The left outer wing panel of a drone has an upper and a lower skin of 0.5 mm polycarbonate. They need something at the leading edge that joins them and keeps its shape when the panel is knocked.

- The leading edge is straight and swept 29° from the span.
- Room along the span: 880 mm, between the inboard end rib and the tip piece.
- The wing section shrinks evenly from a chord of 521 mm inboard to 319 mm outboard. At 2.2% of the chord behind the leading edge, the skins' inner faces are 18.7 mm apart inboard and 11.1 mm outboard.
- Ribs stand behind, at most 237 mm apart along the span; their noses can start wherever this part ends.
- Load: a 20 N push from a hand or a branch, anywhere.
- Wanted: 300 a year, as light as possible.

Both skins need a solid land to be glued to, and the edge must act as a small beam between ribs. Spruce does both at low weight, and it glues well. A sawn strip is routed to shape and varnished on its back only; the front stays bare, because the skins are glued to it.

The front follows the inside of the skins, less a 0.15 mm glue line. The surface is ruled straight from end to end, so the cutter has no double curve to follow. The back is one flat face at 2.2% of the chord, against which the ribs can stand. The strip tapers from about 18 mm high inboard to 11 mm at the tip, and is 1,005 mm long.

In the last rib bay it is about 12 mm high and 6 mm deep. The ribs are 271 mm apart along the strip, so 20 N in the middle gives 20 x 271 / 4 = 1,360 N mm. Pushed from the front, the rounded section has a modulus near 33 mm³, so it sees 41 MPa, which clear spruce carries without help from the skins.

The part in CadQuery (millimetres):

```python
"""Left outer nose strip."""

import math
import cadquery as cq

GLUE = 0.15  # glue line between a shell and what is bonded in it
PARTING = 0.08  # each skin stops this short of its parting plane, for the glue
SKIN = 0.5
TAIL_EDGE = 0.25  # the skins are trimmed flat at the parting plane, to this thickness at the trailing edge
SWEEP = 29.4
ROOT_CHORD, TIP_CHORD = 634, 312
SEAM_X, TIP_X = 490, 1405  # panel joint and tip
UPPER = ((0, 0), (1, 1.45), (4, 2.95), (10, 4.4), (20, 5.45), (30, 5.7), (40, 5.3), (50, 4.4), (60, 3.3), (70, 2.34), (80, 1.56))  # per cent of chord
LOWER = ((0, 0), (1, 1.1), (4, 2.05), (10, 2.85), (20, 3.35), (30, 3.5), (40, 3.45), (50, 3.2), (60, 2.64), (70, 1.98))
STATIONS = [k / 24 for k in range(25)]  # square roots of the chord fractions that sections pass through
NOSE_STRIP = 0.022
OUTER_STRIP = (SEAM_X + 3.3, TIP_X - 29)


def smooth(rows, x):
    """The values of a table at x, on a fair curve through its rows."""
    k = max(0, min(len(rows) - 2, sum(r[0] <= x for r in rows) - 1))
    step = rows[k + 1][0] - rows[k][0]
    t = (x - rows[k][0]) / step

    def slope(j, i):
        a, b, c = rows[max(j - 1, 0)], rows[j], rows[min(j + 1, len(rows) - 1)]
        if a is b or b is c:
            return (c[i] - a[i]) / (c[0] - a[0])
        return ((b[i] - a[i]) / (b[0] - a[0]) * (c[0] - b[0]) + (c[i] - b[i]) / (c[0] - b[0]) * (b[0] - a[0])) / (c[0] - a[0])

    return [(1 + 2 * t) * (1 - t) ** 2 * rows[k][i] + t * t * (3 - 2 * t) * rows[k + 1][i] + step * t * (1 - t) * ((1 - t) * slope(k, i) - t * slope(k + 1, i)) for i in range(1, len(rows[0]))]


def sin(degrees):
    return math.sin(math.radians(degrees))


def cos(degrees):
    return math.cos(math.radians(degrees))


def tan(degrees):
    return math.tan(math.radians(degrees))


def chord(x):
    return ROOT_CHORD + (TIP_CHORD - ROOT_CHORD) * x / TIP_X


def chord_y(x, u):
    return x * tan(SWEEP) + u * chord(x)


def ordinate(u, up):
    """Height of the section over its chord; it runs straight from the last but one row to the trailing edge."""
    rows = UPPER if up > 0 else LOWER
    start, high = rows[-2]
    if u * 100 >= start:
        return high * (1 - u) / (100 - start)
    return smooth([(math.sqrt(at / 100), z) for at, z in rows], math.sqrt(u))[0] / 100


def surface(x, u, up):
    return cq.Vector(x, chord_y(x, u), up * (PARTING + TAIL_EDGE * (1 - max(0, 1 - u / 0.3) ** 2) + chord(x) * ordinate(u, up)))


def skin(x, u, up, depth=0):
    """The point of the section at x that lies `depth` under the surface."""
    here = surface(x, u, up)
    out = (surface(x + 0.01, u, up) - here).cross(surface(x, u + 1e-9 + u * 1e-5, up) - here).normalized() * up
    if u == 0:
        out = cq.Vector(out.x, out.y, 0).normalized()
    return here - cq.Vector(0, out.y, out.z) * (depth / (out.y**2 + out.z**2))


def rib_outline(x, depth, end):
    """The section at x, as a closed wire."""
    upper = [skin(x, t * t * end, 1, depth) for t in STATIONS[:0:-1]]
    lower = [skin(x, t * t * end, -1, depth) for t in STATIONS[1:]]
    nose = (skin(x, 0, 1, depth).y, 0)
    flat = [(p.y, p.z) for p in upper] + [nose] + [(p.y, p.z) for p in lower]
    return cq.Workplane("YZ", origin=(x, 0, 0)).spline(flat, parameters=list(range(len(flat)))).close().val()


def spar_sweep(u):
    return math.degrees(math.atan(chord_y(1, u) - chord_y(0, u)))


def strip_place(xs):
    """On the back of a nose strip: x along it, z forward."""
    angle = spar_sweep(NOSE_STRIP)
    return cq.Location(cq.Plane((xs[0], chord_y(xs[0], NOSE_STRIP), 0), (cos(angle), sin(angle), 0), (sin(angle), -cos(angle), 0)))


def strip_length(xs):
    return int((xs[1] - xs[0]) / cos(spar_sweep(NOSE_STRIP)) - 6)


def strip_stations(xs):
    """The two sections between which a strip is ruled."""
    return xs[0] - 2, xs[1] + 10


def nose_strip(xs):
    sections = [rib_outline(x, SKIN + GLUE, 2 * NOSE_STRIP) for x in strip_stations(xs)]
    nose = cq.Solid.makeLoft(sections, True).moved(strip_place(xs).inverse)
    block = cq.Workplane("XY").box(strip_length(xs), 40, 20, centered=(False, True, False))
    return cq.Workplane(obj=nose).intersect(block)


result = nose_strip(OUTER_STRIP)
```
